Design the bearing housing for the joint that lets a robot's upper arm turn about its own length. The whole outer arm hangs from it.

It holds two 6803 ball bearings, 17 × 26 × 5 mm. From the servo's top face at z = 0, they lie at z = 3 to 8 and z = 28 to 33. A 20 mm spacer separates their inner rings, and each outer ring slides in from its own end.

A printed plastic sleeve carries your part. Its bore is 29.3 mm from z = 3 to 21, with a shoulder at z = 3 that leaves 26.4 mm open. Beyond the sleeve your part reaches into a turning cup with a 33 mm bore, which it must not touch.

A blocked arm bends the joint with 13 N·m, which puts 520 N on each bearing. Conditions are dry, at room temperature. Five a year.

Two bearing seats in line call for one turned piece; aluminium 6061-T6 is stiff enough and light. It is 30 mm long and 29 mm outside, which leaves 0.15 mm all round for adhesive in the sleeve and 2 mm to the turning cup.

The seats are 26.02 mm, so the outer rings slide in on retaining compound and no press force passes through the balls. The rib between them is 19.94 mm long, 0.06 mm less than the spacer, so clamping the inner rings cannot jam the bearings.

A groove 4 mm wide and 1 mm deep runs round the outside to key the adhesive. It lies over the rib, whose bore is 24 mm, so 1.5 mm of wall remains, the same as at the seats. The far bearing's 520 N acts 9.5 mm beyond the sleeve, so bending there gives 4,940 / 1,271 = 4 MPa.

CAD program (OpenSCAD, mm):

```openscad
// Roll cartridge.

$fn = 96;

LEAD_IN = 0.4;
BEARING_D = 26;
BEARING_W = 5;
RIB_D = 24;
NEAR_Z = 3;
SPACER_L = 6;
END_PLAY = 0.06;                                          // the cartridge's rib is shorter than the spacer by the end play
ROLL_STRETCH = 14;                                        // added to SPACER_L, it makes this joint's spacer 20 long; the bearings' middles stand 25 apart
BEARING_Z = [NEAR_Z, NEAR_Z + BEARING_W + SPACER_L];
JOURNAL_END = BEARING_Z[1] + BEARING_W;
SEAT_D = BEARING_D + 0.02;
CARTRIDGE_D = 29;
CARTRIDGE_GROOVE = [27, 9, 13];                           // diameter, from z, to z

SEAT_DEPTH = BEARING_W + END_PLAY / 2;


// A solid of revolution about z through [diameter, z] points.
module turned(profile) {
    rotate_extrude()
        polygon([for (p = profile) [p[0] / 2, p[1]]]);
}


module roll_cartridge() {
    groove_d = CARTRIDGE_GROOVE[0];
    groove0 = CARTRIDGE_GROOVE[1];
    groove1 = CARTRIDGE_GROOVE[2];
    start = NEAR_Z;
    end = JOURNAL_END + ROLL_STRETCH;
    edge = LEAD_IN;
    rib0 = start + SEAT_DEPTH;
    rib1 = end - SEAT_DEPTH;

    turned([
        // outside, going up
        [CARTRIDGE_D - 2 * edge, start],
        [CARTRIDGE_D, start + edge],
        [CARTRIDGE_D, groove0],
        [groove_d, groove0],
        [groove_d, groove1],
        [CARTRIDGE_D, groove1],
        [CARTRIDGE_D, end - edge],
        [CARTRIDGE_D - 2 * edge, end],
        // bearing seats and rib, going down
        [SEAT_D + 2 * edge, end],
        [SEAT_D, end - edge],
        [SEAT_D, rib1],
        [RIB_D, rib1],
        [RIB_D, rib0],
        [SEAT_D, rib0],
        [SEAT_D, start + edge],
        [SEAT_D + 2 * edge, start]
    ]);
}

roll_cartridge();
```
